A powered handrail post is raised by a screw that stands directly over its gear motor. The part to design joins the two and passes the post's load to a thrust bearing.

Heights are from the bearing's upper face.
- Motor shaft: 8 mm with a 1 mm flat, 16 long, ending at +10
- Thrust bearing: 12 mm bore, 26 mm outside, 4 mm thick, lying on a plate; it has to be centred
- Screw: 16 mm, with an end 10 mm in diameter and 18 long; a 3 mm cross hole lies 9 mm from the shoulder
- A fixed keeper surrounds the joint: a 31 mm pocket up to +3.8, then a 23 mm bore up to +7
- The screw's nut, 16 mm bore, comes down on this part as the lower stop

Loads: 1.31 kN down, 0.31 kN up, 2.7 N m. No upward pull may reach the motor. 400 a year.

Everything here but the shaft's flat is round and coaxial, so I turn it from C45 bar, broach the lower bore and blacken it. A 30 x 3.5 mm flange sits on the bearing and takes the load down. The same flange meets the keeper after 0.3 mm when the post is pulled up, which spares the motor. Below it, an 11.9 mm spigot centres the bearing and stops 0.5 mm above the plate.

The lower bore is a D like the shaft, 8.05 mm in diameter and 7.05 mm across its flat, and runs to +15, clear of the shaft's end. Above it a 10 mm bore, 19 deep, takes the screw's end with 1 mm to spare, so the shoulder lands on the top face at +34. The 22 mm body is wide enough to stop the nut.

The screw's end is cross-pinned at +25: 2.7 N m is 270 N on each side of a 3 mm pin, and a heavy spring pin holds over 6 kN in double shear.

No set screw holds the shaft. Tightened to 4 N m, an M5 one would press with about 4 kN and grip the shaft lengthwise with some 1.2 kN, so the 0.31 kN would pull on the motor until the flange had risen its 0.3 mm. The D is drilled 6 mm, broached and greased, and has 0.05 mm of play both on its round and across its flat. It turns with the shaft but slides along it, so the keeper takes the pull. Over 13.5 mm of flat, 2.7 N m presses with 86 MPa at the flat's edge, which steel bears easily.

CAD program (FreeCAD, mm):

```python
"""Coupling."""

import FreeCAD as App
import Part
from FreeCAD import Vector

GEARMOTOR_SHAFT = (8, 22)
THRUST = (12, 26, 4)  # AXK 1226 with its washers
COUPLING_D, COUPLING_L, COUPLING_FLANGE, CROSS_PIN, CROSS_PIN_Z = 22, 34, (30, 3.5), (3, 20), 25
SHAFT_FLAT, SHAFT_PLAY = 1, 0.05  # the bore slides on the shaft, so that a pull goes to the keeper and not to the motor
LEAD_END = (10, 18)
AFT = Vector(0, -1, 0)


def half_section(*points):
    """The (r, z) outline of a turned piece."""
    corners = [Vector(x, 0, z) for x, z in points]
    return Part.Face(Part.makePolygon(corners + corners[:1]))


r, spigot, bore, seat = COUPLING_D / 2, THRUST[0] / 2 - 0.05, (GEARMOTOR_SHAFT[0] + SHAFT_PLAY) / 2, LEAD_END[0] / 2
step, flange, flange_t = COUPLING_L - LEAD_END[1] - 1, COUPLING_FLANGE[0] / 2, COUPLING_FLANGE[1]
coupling = half_section((0, 0.5 - THRUST[2]), (spigot, 0.5 - THRUST[2]), (spigot, 0), (flange, 0), (flange, flange_t), (r, flange_t), (r, COUPLING_L - 0.5), (r - 0.5, COUPLING_L),
                        (seat + 0.3, COUPLING_L), (seat, COUPLING_L - 0.3), (seat, step), (0, step)).revolve(Vector(0, 0, 0), Vector(0, 0, 1), 360)

# the D for the motor's shaft
bottom, depth = 0.5 - THRUST[2], step + THRUST[2] - 0.5
shaft = Part.makeCylinder(bore, depth, Vector(0, 0, bottom))
shaft = shaft.cut(Part.makeBox(2 * bore, bore, depth, Vector(-bore, bore - SHAFT_FLAT, bottom)))
coupling = coupling.cut(shaft)

cross_pin = Part.makeCylinder(CROSS_PIN[0] / 2, 2 * r + 2, Vector(0, r + 1, CROSS_PIN_Z), AFT)
coupling = coupling.cut(cross_pin).removeSplitter()

result = coupling
Part.show(result)
```
